- Carries a servo motor's rotor, belt pulley and tachometer, and drives an encoder. 1,500 a year. Datum: the pulley's shoulder, rearward positive.
- Pulley end: 24 k6, 50 long, key 8 × 7 × 40, centre thread M8.
- Seal and front bearing: 30 mm bore, bearing from 13 to 29. Rear bearing: 25 mm bore, from 298 to 313. Circlips hold both.
- Rotor core with end plates: bore 32, from 52.5 to 270.5, length uncertain by 2 mm; pressed on.
- Tachometer hub: bore 18, from 326 to 362, set screw at 357.
- Encoder coupling: bore 10, over the last 9 mm before 400.
- Loads: belt pull 2,400 N at −28, torque 85 N m, 300 N axial; 2,000 rpm.
- The rotor runs with a 0.7 mm gap.

Every piece must slide on from its own end, so the diameters fall both ways from a 36 mm collar. The collar stops the front bearing at 29 and the core at 52.5. The shaft is 450 mm long, turned from C45 bar, with bearing seats and pulley end ground. It is ground between centres. At the pulley end a centre would bear only on the edge of the thread, so the mouth of the M8 hole has a 60° cone, 12.2 mm wide; 15 mm of thread remain behind it.

The inner end of the keyway is the weakest section: 2,400 N at 23 mm gives 51 MPa, 85 N m gives 35 MPa of shear, together about 79 MPa before notch effects. C45 bears several times that. Between the bearings the belt bends the shaft by about 0.06 mm, small against the 0.7 mm gap.

The belt's pull goes round the inner rings, so both journals are k5, or they would creep. The core's seat is knurled and 0.06 mm over size. It runs 4 mm past the core, which covers the stack's spread in length.

The hub's seat has a flat 1 mm deep, so the screw's burr can't jam the hub.

The seal's lip runs at 6 mm, at 3.1 m/s, and needs at least 45 HRC; plain C45 has about 200 HB and would wear into a groove. So the seat is induction hardened from 3 to 9 mm, to at least 50 HRC and 1 mm deep, before it is ground. The hard band ends 2.4 mm short of the circlip's groove, which stays soft.

CAD program (CadQuery, mm):

```python
"""Shaft."""

import math
import cadquery as cq

EDGE = 0.5  # chamfer of turned edges
PITCH = {2.5: 0.45, 3: 0.5, 4: 0.7, 5: 0.8, 6: 1, 8: 1.25, 12: 1.5}
STACK_X, STACK_L = 56.5, 210  # the rotor core's sheets, without the end plates
CORE_BORE = 32
END_PLATE_T = 4
CORE_PRESS, SEAT_SPARE = 0.06, 4  # the seat runs on past the rear end plate, which closes on the stack at any length within +-2.1
SHAFT_D, SHAFT_END_L, SHAFT_THREAD = 24, 50, (8, 19, 24)  # IEC 60072 shaft end 24 k6 x 50, centre thread M8
KEY_W = 8
KEY_H = 7
KEY_L = 40
KEY_SUNK = 4
FRONT_BEARING = (30, 62, 16)
FRONT_BEARING_X = 13
REAR_BEARING, REAR_BEARING_X = (25, 52, 15), 298  # 6205, floating
JOURNAL_FIT = 0.01  # k5 and k6
FRONT_CLIP = (28.6, 1.5, 1.6)
REAR_CLIP = (23.9, 1.2, 1.3)
SHAFT_COLLAR, SHAFT_NECK, SHAFT_REST, SHAFT_TAIL, STUB_D = 36, 31, 24, 14, 10
REST_X, STUB_X, STUB_L, SHAFT_FLAT, CENTRE_HOLE = 317, 386, 14, (1, 8), (3, 2.6)
THREAD_CENTRE = (12.2, 10.57)  # 60 degree cone in the mouth of the M8 hole, for the grinding centre; the thread cuts off its tip
HUB_X = 326
HUB_L = 36
HUB_BORE = 18
HUB_PLAY = 0.02
HUB_SCREW_X = 357


def turned(corners):
    """A solid turned about the z axis, from (radius, z) corners."""
    return cq.Workplane("XZ").polyline(corners).close().revolve(360, (0, 0), (0, 1))


def band(inner, outer, z0, z1):
    """A plain ring, from its diameters."""
    return cq.Workplane("XY", origin=(0, 0, z0)).circle(outer / 2).circle(inner / 2).extrude(z1 - z0)


def tap(d, thread, drilled):
    """A blind tapped hole that goes down from z = 0."""
    core = (d - PITCH[d]) / 2
    return turned([(0, 0), (d / 2, 0), (d / 2, -thread), (core, -thread), (core, -drilled), (0, -drilled - core * math.tan(math.radians(20)))])


def radial(radius, z=0):
    """A plane on the +y side of a round piece; its x runs along the axis."""
    return cq.Plane(origin=(0, radius, z), xDir=(0, 0, 1), normal=(0, 1, 0))


FLANGE_SEAT = FRONT_BEARING_X + FRONT_BEARING[2]
CORE_X, CORE_END = STACK_X - END_PLATE_T, STACK_X + STACK_L + END_PLATE_T
SEAT_END = CORE_END + SEAT_SPARE
FRONT_GROOVE = (FRONT_CLIP[0], FRONT_BEARING_X - FRONT_CLIP[2], FRONT_BEARING_X)
REAR_GROOVE = (REAR_CLIP[0], REAR_BEARING_X + REAR_BEARING[2], REAR_BEARING_X + REAR_BEARING[2] + REAR_CLIP[2])
# The seal's lip runs at 6: from 3 to 9 the seat is induction hardened to at least 50 HRC, 1 deep, then ground
SHAFT_FRONT = [(SHAFT_D + JOURNAL_FIT, -SHAFT_END_L, 0, (1, 1)), (FRONT_BEARING[0] + JOURNAL_FIT, 0, FLANGE_SEAT, (0.8, 2.2)), (SHAFT_COLLAR, FLANGE_SEAT, CORE_X, (EDGE, EDGE))]
SHAFT_REAR = [(STUB_D - HUB_PLAY, STUB_X + STUB_L, STUB_X, (EDGE, EDGE)), (SHAFT_TAIL, STUB_X, HUB_X + HUB_L, (EDGE, EDGE)), (HUB_BORE - HUB_PLAY, HUB_X + HUB_L, HUB_X, (EDGE, EDGE)),
              (SHAFT_REST, HUB_X, REST_X, (EDGE, EDGE)), (REAR_BEARING[0] + JOURNAL_FIT, REST_X, REAR_BEARING_X, ((REAR_BEARING[0] + JOURNAL_FIT - SHAFT_REST) / 2, 1)), (SHAFT_NECK, REAR_BEARING_X, SEAT_END, (EDGE, EDGE)),
              (CORE_BORE + CORE_PRESS, SEAT_END, CORE_X, ((CORE_BORE + CORE_PRESS - SHAFT_NECK) / 2, 1))]  # the last is knurled straight


def stepped(steps):
    """The contour of a shaft's steps, each with its lead-in; points that coincide are kept once."""
    points = [p for d, a, b, (dr, dz) in steps for p in ((d / 2 - dr, a), (d / 2, a + math.copysign(dz, b - a)), (d / 2, b))]
    return list(dict.fromkeys((round(r, 6), round(z, 6)) for r, z in points))


shaft = turned([(0, THREAD_CENTRE[1] - SHAFT_END_L), (THREAD_CENTRE[0] / 2, -SHAFT_END_L), *stepped(SHAFT_FRONT), *stepped(SHAFT_REAR)[::-1], (CENTRE_HOLE[0] / 2, STUB_X + STUB_L), (0, STUB_X + STUB_L - CENTRE_HOLE[1])])
for floor, z0, z1 in (FRONT_GROOVE, REAR_GROOVE):
    shaft = shaft.cut(band(floor, SHAFT_NECK, z0, z1))
shaft = shaft.cut(tap(*SHAFT_THREAD).rotate((0, 0, 0), (1, 0, 0), 180).translate((0, 0, -SHAFT_END_L)))

keyway = cq.Workplane(radial(SHAFT_D / 2 - KEY_SUNK, -SHAFT_END_L / 2)).slot2D(KEY_L, KEY_W).extrude(KEY_H)
flat = cq.Workplane(radial(HUB_BORE / 2 - SHAFT_FLAT[0], HUB_SCREW_X)).rect(SHAFT_FLAT[1], HUB_BORE).extrude(2 * SHAFT_FLAT[0])  # flat for the tachometer hub's screw
shaft = shaft.cut(keyway).cut(flat)

result = shaft
```
